A small window for the status light at the tail of a drone. Red, green and blue lamps on a board shine through it, and the pilot should see one even patch of colour from behind, not separate points.

It fits an opening 18 mm square with 2 mm corners in a plastic wall 1.8 mm thick, and it is put in from the inside. All positions count from that opening's centre. The lamps stand about 18 mm behind the wall, and the enclosure's floor is 14 mm below the centre. The drone gets slid into cases and set down on gravel, so the window mustn't be the first thing to scrape, nor should a poke from outside push it straight in. Quantity: 4,000 a year.

Milky polycarbonate spreads the three lamps' light into one patch and survives a poke, where acrylic might crack. It is injection moulded, gated at the flange so that the mark stays out of sight.

The front is 17.4 mm square, which leaves 0.3 mm a side in the opening. It is 1.2 mm deep in a 1.8 mm wall, so its face lies 0.6 mm below the outside and the wall scrapes first. Behind it a flange 22 mm square and 1.2 mm thick overlaps the wall by 2 mm all round. That gives a band for glue, set from inside, and closes the gap to dust. The flange ends 11 mm below the centre, clear of the floor.

The front face has a shallow recess, 10 mm square and 0.5 mm deep, which leaves 1.9 mm of plastic in the middle.

CAD program (OpenSCAD, mm):

```openscad
// Lamp lens, drawn lying on its front. The origin is the opening's centre, on the wall's inner face; in place y points up and z into the enclosure.

$fn = 96;

LAMP_LENS = 18;
eps = 0.01;

module oblong(width, height, radius) {
    offset(r = radius)
        square([width - 2 * radius, height - 2 * radius], center = true);
}

difference() {
    union() {
        linear_extrude(1.2)
            oblong(LAMP_LENS + 4, LAMP_LENS + 4, 3);
        translate([0, 0, -1.2])
            linear_extrude(1.2 + eps)
                oblong(LAMP_LENS - 0.6, LAMP_LENS - 0.6, 2);
    }
    translate([0, 0, -1.2 - eps])
        linear_extrude(0.5 + eps)
            oblong(LAMP_LENS - 8, LAMP_LENS - 8, 1);
}
```
